Where a bare steel furnace tube, 40 mm outside, leaves the furnace's end wall, it needs a support that keeps its weight and that of its vacuum fittings off a soft insulation collar, 60 mm outside and 42 mm bore, which stands 3 mm out of the wall. From the tube's axis, three M5 studs stand on the wall at 14 mm to either side and 80 mm down, and in the middle 116 mm down, each with a flange 1 mm high; removable covers on the wall leave 56 mm between them. The tube grows about 20 mm lengthwise when hot and must lift straight out; tube and fittings weigh an estimated 6 kg, a pump hose hangs from them, and 60 supports are needed a year.

The tube has to slide on its support and lift off it, so I use an open cradle on a bracket. It is 3 mm 304, laser-cut and folded twice; paint would be rubbed off by the moving tube.

The bracket is 50 mm wide, which leaves 3 mm to the cover on each side. Its foot lies on the studs. At 60 mm below the axis it steps out by 25 mm, which carries the cradle past the collar with 23 mm to spare.

The cradle is cut to the tube's 20 mm radius and holds the lower 120°. Its tips end 10 mm below the axis, so nothing hooks over the tube.

Upright slots, 11 x 5.5 mm, allow ±3 mm of height setting, to centre the tube in a collar with only 1 mm of play all round. If all 59 N of weight rested here, it would bend the foot with 59 × 25 = 1475 N mm. The growing tube also drags the cradle outward: with a friction of 0.5, 30 N pull 60 mm above the upper studs and add 1800 N mm. Across its upper slots the foot would then see 3275 / (39 × 3² / 6) = 56 MPa, against a yield strength of about 210 MPa, which leaves room for the hose.

The model, in OpenSCAD:

```openscad
// Tube rest. Takes the weight of closure, valves and pump hose off the fibre collar; the tube slides in it as it grows.

$fn = 96;
eps = 0.01;

HEAVY = 3;      // sheet thickness
CLEAR_5 = 5.5;  // clearance hole
CORNER = 4;     // radius of the outer corners
TUBE_D = 40;
REST_W = 50;
REST_OUT = 25;
REST_TOP = -10;
REST_KNEE = -60;
REST_FOOT = -130;
REST_SLOT = 11;
REST_STUDS = [[-14, -80], [14, -80], [0, -116]];

BEND_IN = HEAVY + 1;
BEND_OUT = BEND_IN + HEAVY;

function arc(centre, r, from, to, steps = $fn / 4) =
    [for (i = [0:steps])
        let (a = from + (to - from) * i / steps)
        centre + r * [cos(a), sin(a)]];

// Section of bent sheet, its ends run past the outline of the face
module band() {
    upper = [REST_OUT - BEND_IN, REST_KNEE + BEND_IN];
    lower = [BEND_OUT, REST_KNEE - BEND_OUT];
    polygon(concat(
        [[REST_OUT, REST_TOP + eps]],
        arc(upper, BEND_IN, 0, -90),
        arc(lower, BEND_OUT, 90, 180),
        [[0, REST_FOOT - eps], [HEAVY, REST_FOOT - eps]],
        arc(lower, BEND_IN, 180, 90),
        arc(upper, BEND_OUT, -90, 0),
        [[REST_OUT + HEAVY, REST_TOP + eps]]
    ));
}

module slot(length, d) {
    hull()
        for (side = [-1, 1])
            translate([0, side * (length - d) / 2])
                circle(d = d);
}

// The rest seen along the tube
module outline() {
    difference() {
        offset(r = CORNER) offset(delta = -CORNER)
            translate([-REST_W / 2, REST_FOOT])
                square([REST_W, REST_TOP - REST_FOOT]);
        circle(d = TUBE_D);
        for (p = REST_STUDS)  // slots, to set its height
            translate(p)
                slot(REST_SLOT, CLEAR_5);
    }
}

intersection() {
    rotate([90, 0, 0])
        linear_extrude(REST_W + 2 * eps, center = true)
            band();
    translate([-eps, 0, 0])
        rotate([90, 0, 90])
            linear_extrude(REST_OUT + HEAVY + 2 * eps)
                outline();
}
```
